Twenty-four of these windings, 15° apart and overlapping in two layers, fill the toothless gap of an eight-pole servomotor, 28,800 a year. About the motor's axis, the room lies between a liner of 66 mm outside diameter and an insulating sleeve of 73.3 mm bore, with a 0.25 mm film at 34.8 mm radius between the layers; from the winding's middle, the magnets reach 41.5 mm forward and 44.5 mm rearward, the resin ends 55.5 mm forward, and a connection board stands 57.5 mm rearward with two 0.9 mm holes per winding at 35.5 mm radius, 3.75° either side of its centre. Eight in series must give about 1.1 N m per ampere over three phases in a field of 0.68 T, stay under 400 V at 5,500 rpm, and carry 5 A continuously and 30 A briefly.

Eight windings of 18 turns make 144 a phase, which meets the torque per ampere and gives about 375 V at top speed. Twenty turns would pass 400 V.

Each one is a single length of 0.7 mm enamelled copper wire, bent to a diamond. One side lies in the outer layer and the other in the inner, so all 24 are alike and lap round the bore. Eighteen wires lie in nine columns, two deep. At 1.6° a column they take 14.4° of the 15° available.

The sides stand 39° apart instead of the full 45° pole. This shortens the ends and still links sin 78° = 98% of the flux. The straight part is 69 mm; slanted ends of 17.5 to 20.2 mm cross to the other layer and stay clear of the board. The turns run in three like sets, which leaves both wire ends on the outside, where they rise straight into their holes.

The part in build123d (millimetres):

```python
"""Coil."""

import math
from build123d import *

LEAD = 0.5  # the wire's ends make their last bend this far before the board
YOKE_BORE = 74
FILM_T, FILM_PLAY = 0.25, 0.1
SLEEVE_D = YOKE_BORE - 2 * FILM_PLAY
POLES = 8
COIL_COUNT = 3 * POLES
COIL_STEP = 360 / COIL_COUNT
WIRE_D = 0.7
WIRE_BEND = 0.7
ROW_PITCH = 0.8
SPAN, WIRE_STEP = 39, 1.6  # degrees; they leave 0.35 of enamel and resin, or more, between the wires of two phases
WINDING_S, STRAIGHT_L = 70.5, 69
TURN_SET = [(1, 0, 18.5), (0, 0, 17.5), (0, 1, 17.5), (0, 2, 19), (1, 1, 19.8), (1, 2, 20.2)]  # a turn's nest, column and rear overhang
SETS, SET_COLUMNS = 3, 3
FRONT_OVERHANG, SLANT = (18.3, 19.2), (1.045, 0.995)  # of each nest; the slant in degrees a mm
SLANT_RISE, SLANT_BEND = 0.25, 90  # the slanted ends follow the bore's curve
LAYER_GAP = WIRE_D + FILM_T + 2 * FILM_PLAY
FILM_R = SLEEVE_D / 2 - FILM_T - FILM_PLAY - WIRE_D / 2 - ROW_PITCH - LAYER_GAP / 2  # the phase film, between the two layers
BOARD_S = 128
BOARD_T = 2
PAD_R = 35.5
PAD_ANGLE = COIL_STEP / 4
TAIL_OUT = 0.6
TAIL_S = BOARD_S + BOARD_T + TAIL_OUT


def polar(r, angle, z=0.0):
    return Vector(r * math.cos(math.radians(angle)), r * math.sin(math.radians(angle)), z)


def coil_side(nest, column, layer, rear):
    """Half a turn in the outer layer (1) or the inner (-1), from its rear nose to its front nose: corners with their bend radii."""
    r = FILM_R + layer * (LAYER_GAP / 2 + nest * ROW_PITCH)
    angle = (column - (SETS * SET_COLUMNS - 1) / 2) * WIRE_STEP - layer * SPAN / 2
    rear_end, front_end = [
        [(polar(r + rise, angle + layer * SLANT[nest] * share * overhang, way * (STRAIGHT_L / 2 + share * overhang)), bend)
         for share, rise, bend in ((0, 0, WIRE_BEND), (0.5, SLANT_RISE, SLANT_BEND), (1, 0, WIRE_BEND))]
        for way, overhang in ((1, rear), (-1, FRONT_OVERHANG[nest]))]
    return rear_end[::-1] + front_end


def coil_path():
    """A diamond coil, from pad to pad: each turn runs forward in the outer layer and back in the inner."""
    turns = [(nest, column + SET_COLUMNS * k, rear) for k in range(SETS) for nest, column, rear in TURN_SET]
    path = []
    for k, (nest, column, rear) in enumerate(turns):
        path += coil_side(nest, column, 1, turns[k - 1][2]) + coil_side(nest, column, -1, rear)[::-1]
    start, finish = [[(polar(PAD_R, end * PAD_ANGLE, s - WINDING_S), WIRE_BEND) for s in (BOARD_S - LEAD, TAIL_S)] for end in (-1, 1)]
    return start[::-1] + path + finish


corners, radii = zip(*coil_path())
with BuildPart() as coil:
    with BuildLine() as path:
        FilletPolyline(*corners, radius=radii[1:-1])
    with BuildSketch(Plane(corners[0])):
        Circle(WIRE_D / 2)
    sweep(path=path.wire())

result = coil.part
```
